- The front half of a toy unicorn's hair, with a forelock over the brow. A rear half meets it at the seam plane, y 0.
- It lies on an ABS head (floor z 0): half width 18.8 mm at z 51.6, 14.7 at z 57.7, 8 at z 63.3, crown at z 65.2. Front to back the head is 0.92 of its width.
- The head's seam has half-round sockets, 3.4 mm across, at x ±8.2, that go through its 2 mm wall.
- Horn: a 10 mm foot at z 67.1, above a 6 mm peg on the middle axis with a flat 2.7 mm from it, toward +x. A 10 mm flange at the peg's end, under the head's crown, holds the horn down.
- The rear half carries a gate stub, less than 0.6 mm high, at x 8.2, z 63.
- Keep clear of the ears, whose roots reach up to z 57.5 at x ±15, and of a screen frame that ends at z 40.
- A 70 N pull must not remove it. 200,000 a year.

Hair that a child can pull should be held by more than glue. This half is ABS, like the head, so solvent cement welds it over its whole underside. Half pegs of 3.2 mm drop into the seam's sockets and locate it, and the horn's foot lies 0.1 mm above its crown and blocks the way up.

The underside is the head's own form. The hair thins from about 2.4 mm near the crown to 1.4 mm toward the hem, then rounds into the head, which leaves little edge for a fingernail.

At the front the forelock swells by up to about 3.6 mm and reaches down to about z 52. A spiral groove of 1.7 turns draws the curl and takes away some of that thickness.

The seam face is flat. A pocket 0.6 mm deep takes the other half's gate stub, so the two faces can close.

It is injection moulded with one slide.

The part in FreeCAD (millimetres):

```python
"""Mane."""

import math
import FreeCAD as App
import Part
from FreeCAD import Vector

HEIGHT = 80
EGG = [(0, 11), (6.5, 11.4), (12, 12.8), (18.8, 17.3), (22.9, 25.3), (23.8, 33), (22.2, 43.5), (18.8, 51.6), (14.7, 57.7), (8, 63.3), (0, 65.2)]  # radius, height
EGG_DEPTH = 0.92  # depth over width
VESTIGE = 0.6  # room for what is left of a gate
LEAD = 0.3  # lead-in chamfers
PLAY = 0.1  # a side, of seated pieces
BURIED = 24  # the trimming box reaches this far from the seam, past the hair
MANE_TOP, MANE_SEAT_R = 67, 5.1
MANE_HEM = [(-180, 57), (-150, 57.8), (-120, 58.4), (-90, 57.7), (-68, 58.7), (-52, 59.1), (-45, 58.9), (-41, 58), (-38, 56.5), (-32, 54.3), (-25, 52.7),
            (-17, 51.9), (-9, 51.7), (0, 52.2), (13, 53.6), (29, 55.7), (46, 57.5), (60, 58), (76, 57.7), (90, 57.7), (120, 58.4), (150, 57.8)]  # angle from the front, height
MANE_WALL = (2.4, 1.4)  # at the crown, at the hem
FORELOCK = [((-1, 57), (11, 6.5), 2.6), ((-5, 58.5), (4.5, 3.8), 1.2)]  # the lock and its curl: middle, half size, swell
CURL_AT, CURL_PITCH, CURL_TURNS, CURL_WIDE, CURL_DEPTH = (-2.4, 60), 2.3, 1.7, 1.6, 1.9  # spiral groove in the forelock
MANE_PEG_X, MANE_PEG_D, PEG_END_Z = 8.2, 3.2, 60.6  # each half has half of either peg
MANE_GATE_Z, MANE_POCKET_D = 63, 2.2  # each half is gated on the flat of one peg, which faces a pocket in the other half
HORN_PEG_D = 6
HORN_KEY = 2.7
CROWN_Z = 62


def spline(points, first, last):
    """A smooth cubic curve through the points, with these derivatives at its ends."""
    gaps = [a.distanceToPoint(b) for a, b in zip(points, points[1:])]
    slopes = [first] + [Vector() for _ in points[2:]] + [last]
    for _ in range(80):  # settles on equal curvature on both sides of each point
        for i in range(1, len(points) - 1):
            a, b = gaps[i - 1], gaps[i]
            pull = (points[i] - points[i - 1]) * (3 * b / a) + (points[i + 1] - points[i]) * (3 * a / b)
            slopes[i] = (pull - slopes[i - 1] * b - slopes[i + 1] * a) * (0.5 / (a + b))
    poles, knots = [points[0]], [0.0]
    for i, gap in enumerate(gaps):
        poles += [points[i] + slopes[i] * (gap / 3), points[i + 1] - slopes[i + 1] * (gap / 3)]
        knots.append(knots[-1] + gap)
    poles.append(points[-1])
    curve = Part.BSplineCurve()
    curve.buildFromPolesMultsKnots(poles, [4] + [2] * (len(points) - 2) + [4], knots, False, 3)
    return curve


def spaced(points, count):
    """That many points at equal distances along a polyline."""
    gaps = [a.distanceToPoint(b) for a, b in zip(points, points[1:])]
    step = sum(gaps) / (count - 1)
    places, k, done = [], 0, 0.0
    for n in range(count - 1):
        while done + gaps[k] < n * step:
            done += gaps[k]
            k += 1
        places.append(points[k] + (points[k + 1] - points[k]) * ((n * step - done) / gaps[k]))
    return places + [points[-1]]


def egg_line():
    """The side line of the body from belly to crown."""
    return spline([Vector(r, 0, z) for r, z in EGG], Vector(1, 0, 0), Vector(-1, 0, 0))


def egg():
    """The body as a solid, with its seam line at the rear."""
    axis = Part.makeLine(Vector(0, 0, EGG[-1][1]), Vector(0, 0, EGG[0][1]))
    face = Part.Face(Part.Wire([egg_line().toShape(), axis]))
    body = face.rotated(Vector(0, 0, 0), Vector(0, 0, 1), 90).revolve(Vector(0, 0, 0), Vector(0, 0, 1), 360)
    flatten = App.Matrix()
    flatten.scale(1, EGG_DEPTH, 1)
    return body.transformGeometry(flatten)


def keyed(d, key, length, z):
    """A peg or its hole along z with a flat on its +x side."""
    peg = Part.makeCylinder(d / 2, length, Vector(0, 0, z))
    return peg.cut(Part.makeBox(d, 2 * d, length, Vector(key, -d, z)))


def mane_form():
    """The hair as a solid: rings from the horn's seat down to the hem, where it turns into the head."""
    line, steps, start = egg_line(), 200, 4.4
    length = line.length()
    pace = length / 3 / steps
    places = [line.getD1(line.parameterAtDistance(length * (1 - k / 3 / steps), 0.0)) for k in range(steps + 1)]
    side = [p for p, _ in places]
    outward = [along.normalize().cross(Vector(0, -1, 0)) for _, along in places]

    def head(turn, run, lift=0.0):
        k, f = int(run / pace), run / pace % 1
        p = (side[k] + outward[k] * lift) * (1 - f) + (side[k + 1] + outward[k + 1] * lift) * f
        return Vector(p.x * math.sin(math.radians(turn)), -EGG_DEPTH * p.x * math.cos(math.radians(turn)), p.z)

    def run_to(z):
        k = next(k for k, p in enumerate(side) if p.z < z)
        return (k - (z - side[k].z) / (side[k - 1].z - side[k].z)) * pace

    hem_line = spline([Vector(turn / 4, run_to(z), 0) for turn, z in (*MANE_HEM, (180, MANE_HEM[0][1]))], Vector(1, 0, 0), Vector(1, 0, 0))
    hem_length = hem_line.length()
    hem_points = [hem_line.value(hem_line.parameterAtDistance(hem_length * k / 500, 0.0)) for k in range(501)]
    hem = [(4 * p.x, p.y) for p in hem_points]
    border = [tuple(head(*p)) for p in hem]
    spiral = []
    for k in range(int(60 * CURL_TURNS) + 1):
        r, a = CURL_PITCH * k / 60, math.radians(180 - 360 * CURL_TURNS + 6 * k)
        spiral.append((CURL_AT[0] + CURL_WIDE * r * math.cos(a), CURL_AT[1] + r * math.sin(a)))

    def hair(turn, share):
        (a, run_a), (b, run_b) = next(pair for pair in zip(hem, hem[1:]) if pair[1][0] > turn)
        run = start + (run_a + (run_b - run_a) * (turn - a) / (b - a) - start) * share
        root = tuple(head(turn, run))
        gap = min(math.dist(root, p) for p in border) if share < 1 else 0
        rounding = lambda radius: math.sqrt(1 - max(1 - gap / radius, 0) ** 2)
        p = head(turn, run, (MANE_WALL[1] + (MANE_WALL[0] - MANE_WALL[1]) * max(1 - (run - start) / 13, 0)) * rounding(1.1))
        if p.y < 0:
            swell = sum(high * math.exp(-math.hypot((p.x - x) / w, (p.z - z) / h) ** 3) for (x, z), (w, h), high in FORELOCK)
            groove = CURL_DEPTH * math.exp(-(min(math.hypot((p.x - x) / CURL_WIDE, p.z - z) for x, z in spiral) / 0.65) ** 2)
            p = p - Vector(0, (swell - groove * min(swell / 2.4, 1)) * rounding(2.6) * min(share * 5, 1), 0)
        return p

    def strand(turn, count=56):
        a = math.radians(turn)
        points = [Vector(MANE_SEAT_R * math.sin(a), -MANE_SEAT_R * math.cos(a), MANE_TOP)]
        points += [hair(turn, f) for f in (*(k / 50 for k in range(4, 48)), 0.96, 0.975, 0.988, 0.997, 1)]
        p, base = points[-1], min(z for _, z in MANE_HEM) - 0.7
        points += [Vector(p.x * inward, p.y * inward, p.z + (base - p.z) * down - sag) for inward, down, sag in ((0.97, 0, 0.35), (0.93, 0.05, 0.7), (0.87, 0.3, 0.7), (0.82, 0.65, 0.4), (0.78, 1, 0))]
        return spaced(points, count)

    turns = [*range(-180, -60, 10), *range(-60, -48, 4), *range(-48, -30, 2), *(2.5 * k for k in range(-12, 10)), *range(25, 60, 5), *range(60, 180, 10)]
    wires = []
    for ring in zip(*map(strand, turns)):
        curve = Part.BSplineCurve()
        curve.interpolate(Points=list(ring), PeriodicFlag=True, Parameters=[float(t) for t in (*turns, 180)])
        wires.append(Part.Wire([curve.toShape()]))
    return Part.makeLoft(wires, True, False, False, 8)


def mane_pegs():
    r = MANE_PEG_D / 2
    pegs = []
    for x in (-MANE_PEG_X, MANE_PEG_X):
        tip = Part.makeCone(r - LEAD, r, LEAD, Vector(x, 0, PEG_END_Z))
        pegs.append(tip.fuse(Part.makeCylinder(r, 3.7 - LEAD, Vector(x, 0, PEG_END_Z + LEAD))))
    return pegs


def horn_socket():
    return keyed(HORN_PEG_D + 2 * PLAY, HORN_KEY + PLAY, MANE_TOP - CROWN_Z + 2, CROWN_Z - 1)


def gate_pocket(side):
    """In the seam face of that half of the mane, for the gate of the other half."""
    r = MANE_POCKET_D / 2
    return Part.makeCone(r, r - VESTIGE * LEAD, VESTIGE, Vector(-side * MANE_PEG_X, 0, MANE_GATE_Z), Vector(0, side, 0))


side = -1

mane = mane_form().cut(egg())
mane = mane.fuse(mane_pegs()).removeSplitter()
mane = mane.common(Part.makeBox(2 * BURIED, BURIED, 2 * HEIGHT, Vector(-BURIED, min(side * BURIED, 0), 0)))
mane = mane.cut(horn_socket()).cut(gate_pocket(side))

result = mane.removeSplitter()
Part.show(result)
```
